Power and signal cables reach a moving carriage through a hanging loop of 72 mm radius, and each end of that loop has to be held. The bundle is about 12 mm thick, and its centreline must run 29 mm off the mounting face, parallel to it. It is held by an ordinary cable tie up to 5 mm wide. The face offers two M4 threads, 34 mm apart on a line square to the bundle and centred under it; their screw heads are 7 mm across and must be reachable with a straight key. The carriage travels 465 mm at up to 150 mm/s, so the holder sees only the loop's weight and small jerks, under 10 N. Concrete dust gets everywhere. Each robot takes two, which makes 200 a year.

At 200 a year a printed part needs no tool, and the load is small enough for ASA.

The bundle sits on an upstand 23 mm high; half of its 12 mm thickness brings the centreline to 29 mm. The upstand is 20 mm square in plan. A slot 6 mm wide and 3 mm high passes through it under the top and leaves a 3 mm bridge for the tie.

It is printed on its side. The layers then lie in the plane of the profile, so the cables' pull does not peel the upstand off its foot. Only the bridge crosses the layers, over the slot's 6 mm, and the tie bends it there. With 100 N in each strand of the tie, the moment is 200 × 6 / 8 = 150 N mm on a section of 20 × 3² / 6 = 30 mm³. That is 5 MPa, and well-fused ASA bears some 15 MPa or more between its layers. The slot's roof spans only 3 mm and needs no support.

The foot is 46 by 20 mm and 6 mm thick, with 4.5 mm holes. The screw heads clear the upstand by 3.5 mm, which leaves room for the key and for the 2 mm fillet at its root.

The part in CadQuery (millimetres):

```python
"""Loop anchor. It stands on z = 0; the cables are tied along y onto its bridge."""

import cadquery as cq

TOWER_Y = 400
LOOP_Y = 371
CLEARANCE = {3: 3.4, 4: 4.5, 5: 5.5, 6: 6.6, 8: 9, 10: 11}

top = TOWER_Y - LOOP_Y - 6

foot = (
    cq.Workplane("XY")
    .box(46, 20, 6, centered=(True, True, False))
    .edges("|Y and >Z")
    .fillet(1)
)
bridge = (
    cq.Workplane("XY")
    .box(20, 20, top, centered=(True, True, False))
    .edges("|Y and >Z")
    .fillet(2)
)
anchor = (
    foot.union(bridge)
    .edges("|Y")
    .edges(cq.selectors.BoxSelector((-11, -1, 5), (11, 1, 7)))
    .fillet(2)
)

slot = cq.Workplane("XY", origin=(0, 0, top - 6)).box(20, 6, 3, centered=(True, True, False))
screws = cq.Workplane("XY").pushPoints([(-17, 0), (17, 0)]).circle(CLEARANCE[4] / 2).extrude(6)
anchor = anchor.cut(slot).cut(screws)

result = anchor
```
